This piece is a bearing in the gear train of a small brick-built rover. It also forms part of a tower that carries the battery.

Requirements, measured from the middle of its underside:
- It stands on two studs, 8 mm apart, 4.8 across and 1.7 high, and carries standard sockets on the same two places 9.6 mm up.
- A cross-shaped acetal shaft, 4.7 mm over its tips with 1.8 mm arms, crosses it 5.6 mm up, midway between the studs. It turns at 240 rpm without oil.
- The shaft's end stop, 5.9 across and 0.7 thick, must sink into the side face. Either side may face it.
- Other pieces stand on the grid all round, so it has 16 × 8 mm.
- A jammed wheel loads the shaft here with up to about 57 N, upward at worst. Hands press down with 50 N.
- 80,000 a year.

A plain hole is enough at this speed, and acetal runs well on ABS. The hole is 4.9 mm across, which gives the shaft 0.2 mm of play. Between its counterbores it is 6.2 mm long, so a jam presses one arm's tip on the wall with 57 / (1.8 × 6.2) = 5.1 MPa on average, which ABS bears easily. The studs are the weaker link: they hold only a few newtons each, say 5, so alone the two hold 10 N of the 57, and a jam would lift the brick. So it is cemented with solvent to the ABS plate below and the ABS brick above. Its rim gives the lower joint 62 mm², so even alone that joint carries 57 / 62 = 0.9 MPa on average, which cemented ABS bears. The shaft's other bearing, a like brick beside this one and cemented likewise, is pushed down with about 44 N, so the joined tower lifts the plate with only 13 N. But it also tips the plate, about its far edge, with 57 × 28 − 44 × 20 = 716 N mm. The 32 studs under the plate, four rows of eight at 5 N each, hold 40 × (28 + 20 + 12 + 4) = 2560 N mm, if the plate and the bricks under it stay stiff. The cemented tower has to be tested with a jammed wheel, also for whether the plate stays down. The shaft goes in before the bricks are cemented, as they shut its stop in, and it can't be changed afterwards. The solvent is brushed on thinly, so that none runs into the hole.

Both mouths have a counterbore, 6.2 across and 0.72 to 0.78 deep, as the side faces lean in by their draft. So the stop just sinks in, whichever way the brick is turned.

The brick is hollow, so the hole needs its own wall: a sleeve 6.8 mm across, about 0.95 thick. Its lowest point is 2.2 mm up, clear of the 1.7 mm studs. It is carried up to the roof, since a free-standing ring would trap the mould's core.

Below, the walls and a 3.22 mm pin grip the studs by 0.01 mm a side. Two slides form the hole from both sides, and it widens slightly from its middle so that they draw.

CAD program (build123d, mm):

```python
"""Idler brick, cemented to the plate below and the brick above."""

import math
from build123d import *

PITCH = 8
PLATE = 3.2
BRICK = 3 * PLATE
GAP = 0.1  # each side face stands back from the grid
STUD_D, STUD_H, STUD_BORE, STUD_EDGE = 4.8, 1.7, 3, 0.2
STUD_GRIP = 0.01  # interference a side: a stud holds with a few newtons; these faces are tooled to 0.005, as on all such bricks
ROOF, INSIDE_R, ROOT_R = 1.1, 0.3, 0.4
SEAT = PLATE - ROOF  # straight height of the faces that grip a stud
DRAFT = 0.5
SLOPE = math.tan(math.radians(DRAFT))
UNIT = PITCH - 2 * GAP
TUBE_D = PITCH * math.sqrt(2) - STUD_D + 2 * STUD_GRIP
TUBE_BORE = 4.6
UNDER_PIN_D = PITCH - STUD_D + 2 * STUD_GRIP
HOLE_D, HOLE_Z, SINK_D, SINK_H = 4.9, 5.6, 6.2, 0.8
SLEEVE_D = 6.8  # wall round a side hole
IDLER_STUDS = 2
BASE_RIB_W = 0.7


def spun(*points):
    """A solid of revolution about z from (radius, z) points."""
    with BuildPart() as solid:
        with BuildSketch(Plane.XZ):
            Polygon(*points, align=None)
        revolve(axis=Axis.Z)
    return solid.part


def drafted(length, width, z0, z1, radius=0):
    """A block that narrows upward by the draft."""
    with BuildPart() as solid:
        with BuildSketch(Plane.XY.offset(z0)):
            RectangleRounded(length, width, radius) if radius else Rectangle(length, width)
        extrude(amount=z1 - z0, taper=DRAFT)
    return solid.part


def stud(hollow=False):
    r, bore = STUD_D / 2, STUD_BORE / 2 if hollow else 0
    return spun((bore, 0), (r, 0), (r, STUD_H - STUD_EDGE), (r - STUD_EDGE, STUD_H), (bore, STUD_H))


def grid(nx, ny, z=0):
    return [((i - (nx - 1) / 2) * PITCH, (j - (ny - 1) / 2) * PITCH, z) for i in range(nx) for j in range(ny)]


def clutch(height, tube):
    """The tube or pin between studs under a brick: straight where it grips, drafted above."""
    r, bore = (TUBE_D if tube else UNDER_PIN_D) / 2, TUBE_BORE / 2 * tube
    upper = [(r + 2 * SLOPE * (height - SEAT), height)] if height > SEAT else []
    return spun((bore, 0), (r - STUD_EDGE, 0), (r, STUD_EDGE), (r, SEAT), *upper, (bore - 2 * SLOPE * height * tube, height))


def underside(nx, ny, height, radius=2 * INSIDE_R, rib=0):
    """The room under a brick, whose walls, tubes and pins grip the studs below. With rib, the walls stand back so far and grip by ribs."""
    length, width = ((n - 1) * PITCH + STUD_D - 2 * STUD_GRIP + 2 * rib for n in (nx, ny))
    depth = max(round(height - ROOF, 3), SEAT)
    upper = drafted(length, width, SEAT, depth, radius) if depth > SEAT else None
    grip = clutch(depth, ny > 1)
    with BuildPart() as room:
        with BuildSketch():
            RectangleRounded(length, width, radius)
        extrude(amount=SEAT)
        if upper:
            add(upper)
        fillet(room.edges().group_by(Axis.Z)[-1], INSIDE_R)
        with Locations(*grid(nx - 1, max(ny - 1, 1))):
            add(grip, mode=Mode.SUBTRACT)
        if upper and ny > 1:
            fillet([edge for face in room.faces().group_by(Axis.Z)[-1] for edge in face.edges() if edge.is_closed], ROOT_R)
        if rib:
            with BuildSketch():
                with GridLocations(PITCH, width, nx, 2):
                    Rectangle(BASE_RIB_W, 2 * rib)
                with GridLocations(length, PITCH, 2, ny):
                    Rectangle(2 * rib, BASE_RIB_W)
            extrude(amount=depth, mode=Mode.SUBTRACT)
    return room.part


def pin_hole():
    """The standard pin hole along z, counterbored at both ends and drafted from its middle."""
    step, end = UNIT / 2 - SINK_H, UNIT / 2 + GAP
    half = [(HOLE_D / 2 + 1.5 * SLOPE * step, step), (SINK_D / 2, step), (SINK_D / 2 + 1.5 * SLOPE * SINK_H, end), (0, end)]
    return spun(*[(r, -z) for r, z in reversed(half)], (HOLE_D / 2, 0), *half)


def sleeve(top):
    """The wall round a side hole, carried up to the roof so that the core draws."""
    lean = 2 * SLOPE * (top - HOLE_Z)
    with BuildPart() as solid:
        with BuildSketch(Plane.XZ):
            with BuildLine():
                ThreePointArc((-SLEEVE_D / 2, HOLE_Z), (0, HOLE_Z - SLEEVE_D / 2), (SLEEVE_D / 2, HOLE_Z))
                Polyline((SLEEVE_D / 2, HOLE_Z), (SLEEVE_D / 2 + lean, top), (-SLEEVE_D / 2 - lean, top), (-SLEEVE_D / 2, HOLE_Z))
            make_face()
        extrude(amount=UNIT / 2 - SINK_H - GAP, both=True)
    return solid.part


n = IDLER_STUDS

body, room, knob = drafted(n * PITCH - 2 * GAP, UNIT, 0, BRICK), underside(n, 1, BRICK), stud(hollow=True)
wall, hole = sleeve(BRICK - ROOF / 2), pin_hole()
with BuildPart() as pockets:
    add(room)
    for spot in grid(n - 1, 1):
        with Locations(spot):
            add(wall, mode=Mode.SUBTRACT)
        fillet(pockets.edges(Select.NEW).filter_by(lambda edge: abs(edge.center().Y) > UNDER_PIN_D / 2 + GAP or edge.center().Z > HOLE_Z), ROOT_R)
with BuildPart() as piece:
    add(body)
    add(pockets.part, mode=Mode.SUBTRACT)
    with Locations(*grid(n - 1, 1, HOLE_Z)):
        add(hole, rotation=(90, 0, 0), mode=Mode.SUBTRACT)
    with Locations(*grid(n, 1, BRICK)):
        add(knob)

result = piece.part
```
